In a small air gripper this still axle carries a rocking lever between two aluminium walls 9 mm apart. It lies in 4 mm holes, 3.5 mm deep in the front wall and 2.9 mm in the rear; the lever's bronze bush has a 4 mm bore and carries up to 160 N, and an M2.5 screw runs along the same axis, its head shutting the front hole, to pull the walls together. That screw must neither clamp the axle nor take load from the lever, and 4,000 axles are needed a year.

To keep the lever's load off the screw, the axle is hollow: a 2.7 mm hole leaves 0.1 mm all round the M2.5 thread. The holes and the gap between the walls give 15.4 mm of length, of which it uses 14.5, so the walls can draw in without clamping it. It still reaches at least 2 mm into the rear wall. Taking the 160 N at mid-span, over about 11.5 mm, bending is 460 N·mm on 4.8 mm³, or about 95 MPa. Stainless 420 is turned and drilled, hardened through for the bronze to run on, and ground centreless to 3.97 mm, which slips into both walls and runs in the bush with 0.03 mm of play. Chamfered ends find the rear hole through the bush.

The part in CadQuery (millimetres):

```python
"""Pivot sleeve."""

import cadquery as cq

LEAD = 0.3  # lead-in chamfer
SLEEVE_D, SLEEVE_HOLE, SLEEVE_L = 3.97, 2.7, 14.5  # clear of the screw, and never clamped by it

result = (
    cq.Workplane("XY")
    .circle(SLEEVE_D / 2)
    .extrude(SLEEVE_L)
    .edges("%CIRCLE")
    .chamfer(LEAD)
    .faces(">Z")
    .workplane()
    .hole(SLEEVE_HOLE)
)
```
